The track gearbox of our toy tank needs its first reduction gear, a wheel and pinion in one. Heights are from the case's floor.

It turns on a fixed 1.5 mm steel pin. On the floor a thrust ring, 3.8 mm outside and 2.9 mm inside, stands 0.5 mm high. The lid is at 10 mm, and the room is 16.4 mm across.

The acetal motor pinion has 9 teeth, module 0.5, shifted out by 0.3 module. It stands 9.75 mm away and spans 7.2 to 9.5 mm. On the other side, 10 mm away, is the acetal wheel to be driven: 30 teeth, shifted in by 0.3, from 5.3 to 7.1 mm. The reductions are 30:9 and 30:10.

The motor gives 0.25 mN m at 12,000 rpm and 1 mN m at stall. The gears are greased once for life. Make 200,000 a year, two for each tank.

At 3,600 rpm the load is small. A stalled motor puts 3.3 mN m on this gear, so its pinion's teeth carry 3.3 / 2.5 = 1.3 N. I choose nylon because both neighbours are acetal, and unlike plastics wear better together. Injection moulding gives wheel, pinion and hub in one shot.

The centre distances and ratios settle the teeth: 30 on the wheel, shifted in by 0.3, and 10 on the pinion, shifted out by 0.3, which thickens their roots. The wheel is 1.8 mm wide and lies inside the motor pinion's span. The pinion is 2.8 mm long and overlaps the next wheel at both edges, so end play never narrows the mesh.

The hub runs from 0.7 to 9.8 mm, with 0.2 mm free at each end, and its bore is 1.65 mm. The mould feeds the gear round the bore at the floor end. What is left of the gate turns inside the thrust ring's 2.9 mm hole and doesn't rub.

The model, in CadQuery:

```python
"""First gear. z = 0 lies 0.2 mm above the case's floor, and z points to the lid."""

import math
import cadquery as cq

DRAFT = 0.7
MODULE, SHIFT, BACKLASH = 0.5, 0.3, 0.1
PINION = 10
WHEEL = 30
GEAR_BORE = 1.65
GEAR_HUB = 3.4
THRUST_D = 3.8
THRUST_HEIGHT = 0.5
BOX_IN = 16.3
BOX_OUT = 26.3
END_PLAY = 0.2
CLUSTER_X, GEAR_WIDTH = [23.9, 21.6, 19.3], 1.8
GEAR_X = BOX_IN + END_PLAY
BOX_ENDS = (THRUST_HEIGHT, BOX_OUT - BOX_IN - 2 * END_PLAY)
DRIVE_WHEEL_Z = [(x - GEAR_X, x - GEAR_X + GEAR_WIDTH) for x in CLUSTER_X]


def toward(length, angle):
    return length * math.cos(math.radians(angle)), length * math.sin(math.radians(angle))


def teeth_between(teeth, z):
    """Involute teeth of 20 degrees; pinions are shifted out and wheels in."""
    shift = SHIFT if teeth < 17 else -SHIFT
    pitch_r, angle = MODULE * teeth / 2, math.radians(20)
    base, root, tip = pitch_r * math.cos(angle), pitch_r + MODULE * (shift - 1.25), pitch_r + MODULE * (shift + (0.9 if teeth < 17 else 1))
    involute = lambda a: math.tan(a) - a
    thickness = MODULE * (math.pi / 2 + 2 * shift * math.tan(angle)) - BACKLASH / 2
    half = lambda r: math.degrees(thickness / 2 / pitch_r + involute(angle) - involute(math.acos(min(base / r, 1))))
    point = lambda r, side, k: toward(r, 360 * k / teeth + side * half(r))
    middle = (base + tip) / 2

    outline = cq.Workplane("XY", origin=(0, 0, z[0])).moveTo(*point(root, -1, 0))
    for k in range(teeth):
        if k:
            outline = outline.lineTo(*point(root, -1, k))
        outline = (
            outline.lineTo(*point(base, -1, k))
            .threePointArc(point(middle, -1, k), point(tip, -1, k))
            .lineTo(*point(tip, 1, k))
            .threePointArc(point(middle, 1, k), point(base, 1, k))
            .lineTo(*point(root, 1, k))
        )
    return outline.close().extrude(z[1] - z[0])


def cluster(wheel, wheel_z, pinion_z, ends, hubs):
    """A wheel and its pinion on a hub, whose ends run against the case. hubs: its diameter at each end."""
    middle = sum(wheel_z) / 2
    low_r, high_r = (d / 2 for d in hubs)
    spread = math.tan(math.radians(DRAFT))
    hub = (
        cq.Workplane("XZ")
        .polyline([
            (0, ends[0]),
            (low_r, ends[0]),
            (low_r + (middle - ends[0]) * spread, middle),
            (high_r + (ends[1] - middle) * spread, middle),
            (high_r, ends[1]),
            (0, ends[1]),
        ])
        .close()
        .revolve(360, (0, 0, 0), (0, 1, 0))
    )
    bore = cq.Workplane("XY", origin=(0, 0, ends[0])).circle(GEAR_BORE / 2).extrude(ends[1] - ends[0])
    return teeth_between(wheel, wheel_z).union(teeth_between(PINION, pinion_z)).union(hub).cut(bore)


stage = 0

low, high = DRIVE_WHEEL_Z[stage]

result = cluster(WHEEL, (low, high), (max(low - 2.8, BOX_ENDS[0]), low), BOX_ENDS, (THRUST_D, GEAR_HUB))
```
